This shaft turns with an undriven wheel of a 20 t rail cart, at about 19 rpm. Distances count from the wheel's middle, outward positive. The wheel's hub has an 85 H7 bore 105 mm long and is pressed on. Taper roller bearings of 60 mm bore and 29.75 mm width begin 85 mm to either side. On the outer side, a loose spacer of 60.1 mm bore, chamfered 5 mm at its ends, fills the gap between hub and bearing. On the inner side, a lip seal for 105 mm runs from 69 to 81 mm, and the shaft itself must locate both hub and bearing. The housings close 126 mm out. The wheel takes 84 kN upward and 12.6 kN sideways, either way, which puts up to 52 kN on one bearing. Sixty a year.

The load reverses at every turn, so the journal's root decides. Beside the hub, 52 kN acts 48.5 mm from the 60 mm section: 52,000 x 48.5 / 21,200 = 119 MPa. I use tempered 42CrMo4 and give that root a 5 mm radius, which the spacer's chamfer clears. At the inner bearing the lever is only about 15 mm, and a 1.2 mm radius fits under the bearing's corner.

The shaft is 234 mm long. A 108 mm collar locates the hub, and beside it a 105 mm land carries the seal and ends as the inner bearing's shoulder. The wheel's seat stops 1 mm short of the hub's face, so the spacer bears on the hub and not on the shaft.

It is turned from bar. Journals, wheel seat and seal land are then ground in one holding, so they run true to each other.

The part in build123d (millimetres):

```python
"""Idle shaft."""

import math
from build123d import *

HUB_L = 105
WHEEL_BORE = 85
WHEEL_PRESS = 0.08
LEAD_IN = 1
BEARING_BORE = 60
BEARING_Z = 85  # the inner ring's shoulder
SEAL_BORE = 105
JOURNAL_D = BEARING_BORE + 0.02  # 60 m6
SHAFT_END = 117
SHOULDER_D = 108
SHOULDER_Z = 65
WHEEL_SEAT_END = HUB_L / 2 - 1
OUTER_FILLET, INNER_FILLET = 5, 1.2  # the journals' roots bend at every turn; one fillet lies under the spacer's chamfer, one under the cone's corner
JOURNAL_FILLETS = {WHEEL_SEAT_END: OUTER_FILLET, -BEARING_Z: INNER_FILLET}  # by their shoulders


def at(origin, x=(1, 0, 0), z=(0, 0, 1)):
    return Plane(origin, x, z).location


def nearest(sketch, *points):
    """The corners of a sketch at these points."""
    return [sketch.vertices().sort_by_distance(p)[0] for p in points]


def key_seat(d, key, z):
    """The floor of a keyway on the +X side of a shaft."""
    return at((d / 2 - key[3], 0, z), (0, 0, 1), (1, 0, 0))


def land(d, start, stop, lead=LEAD_IN):
    """One diameter of a shaft, with its lead-in at the start."""
    return [(d - 2 * LEAD_IN, start), (d, start + math.copysign(lead, stop - start)), (d, stop)]


OUTER_STEPS = land(JOURNAL_D, SHAFT_END, WHEEL_SEAT_END, 2) + land(WHEEL_BORE + WHEEL_PRESS, WHEEL_SEAT_END, -HUB_L / 2, 3) + [(SHOULDER_D, -HUB_L / 2)]
SEAL_STEPS = land(SEAL_BORE, -BEARING_Z, -SHOULDER_Z, 3) + [(SHOULDER_D, -SHOULDER_Z)]
IDLE_STEPS = land(JOURNAL_D, -SHAFT_END, -BEARING_Z, 2) + SEAL_STEPS
profile = IDLE_STEPS + OUTER_STEPS[::-1]
keyways = []
fillets = JOURNAL_FILLETS

with BuildPart() as shaft:
    with BuildSketch(Plane.XZ) as section:
        Polygon((0, profile[0][1]), *[(d / 2, z) for d, z in profile], (0, profile[-1][1]), align=None)
        for z in fillets:
            fillet(nearest(section, (JOURNAL_D / 2, z)), fillets[z])
    revolve(axis=Axis.Z)
    for d, key, z in keyways:
        with BuildSketch(Plane(key_seat(d, key, z))):
            SlotOverall(key[2], key[0])
        extrude(amount=key[1], mode=Mode.SUBTRACT)

result = shaft.part
```
